Cables pass through the middle of a small robot joint, and this part shields them from the spinning motor shaft while it carries the output's angle back to a magnetic sensor ring. All positions run rearward from the front end of the output flange's bore. That bore is 8.00 mm and 4.7 long, and it must drive the part without play. From 5 mm the hollow motor shaft surrounds it, 9 mm inside, turning at up to 3,000 a minute. A plain bush in that shaft, 8 mm inside, lies from 50.1 to 58.1 and steadies the rear end. The sensor ring, 7.5 mm inside, sits from 58.8 to 61.9. The cable and its liner need a 6.5 mm bore. Only bush drag loads the part; 800 are used a year.

Between a 6.5 mm bore and an 8 mm bush there is only about 0.75 mm of wall, so the part has to be metal. I turn it from 303 stainless, which cuts freely, doesn't rust in the bush, and is practically non-magnetic beside the sensor ring. It is drilled through and turned from each end in turn.

It is 61.9 mm long, with three diameters. The front is 8.04 mm, a press of 0.04 in the flange, so it turns with the output and needs no key. That size simply runs on through the shaft, with 0.48 mm of air all round.

Just before the bush it tapers to 7.96 mm, which gives 0.04 mm of running play. The journal ends in a shoulder at 58.8 mm that stops the sensor ring, 0.7 mm clear of the shaft's end. The ring's seat is 7.52 mm, a light press, because only about 0.5 mm of wall is left there.

The model, in FreeCAD:

```python
"""Wrist centre tube. The front end of the flange's bore, from which positions are given, lies at Z = -3; rearward is -Z."""

import FreeCAD as App
import Part
from FreeCAD import Vector

SLIP, PRESS = 0.04, 0.02  # on the diameter

# One size of rotary joint. Z runs along its axis.
mount = (54.8, 2.5, 4, 50, 45)  # circle, thread, count, length of the mounting screws, length of the closing screws
roller = (30, 41, 5)  # cross-roller bearing: bore, outside, width
hat = (35, 23.5, 60, 48, 2.4, 54, 8, 3.5)  # flexspline: barrel, length, and of its brim the outside, inside, thickness, circle, holes and their size
plates = (1.5, 4, 1.5, 5)  # thickness of the cap, the flange's rim, the brake housing's flange and the motor flange
stator = (40, 26, 15)  # outside, bore, length
tube = (8, 6.5)  # outside, bore

BUSH_L, PLATE, ENCODERS, CHANNEL = 8, 2, 4.1, 1.3
TUBE_Z = -3

head_z = -0.5 - mount[1]
roller_z = head_z - plates[0]
roller_end = roller_z - roller[2]
rim_z = roller_end - 2
spline_z = rim_z - plates[1]
hat_end = spline_z - hat[1]
motor_z = hat_end - plates[2]
winding_z = motor_z - CHANNEL
stator_end = winding_z - stator[2]
plate_z = stator_end - 1
plate_end = plate_z - PLATE
shaft_end = plate_end - 1.3
board_z = plate_end - ENCODERS
ring_z = shaft_end - 0.7  # shoulder of the output's encoder ring


def turned(*corners):
    """Revolves an outline of corners (diameter, z) or (diameter, z, chamfer) about Z."""
    plain, points = [Vector(c[0] / 2, 0, c[1]) for c in corners], []
    for k, (c, p) in enumerate(zip(corners, plain)):
        sides = (plain[k - 1], plain[(k + 1) % len(plain)])
        points += [p + (q - p).normalize() * c[2] for q in sides] if len(c) > 2 else [p]
    face = Part.Face(Part.makePolygon(points + points[:1]))
    return face.revolve(Vector(0, 0, 0), Vector(0, 0, 1), 360)


(d, hole), journal, end = tube, shaft_end + BUSH_L + 2, board_z - 1

result = turned((hole, TUBE_Z), (d + 2 * PRESS, TUBE_Z, 0.3), (d + 2 * PRESS, journal), (d - SLIP, journal - 1), (d - SLIP, ring_z),
                (hole + 1 + PRESS, ring_z), (hole + 1 + PRESS, end, 0.2), (hole, end, 0.2))
Part.show(result)
```
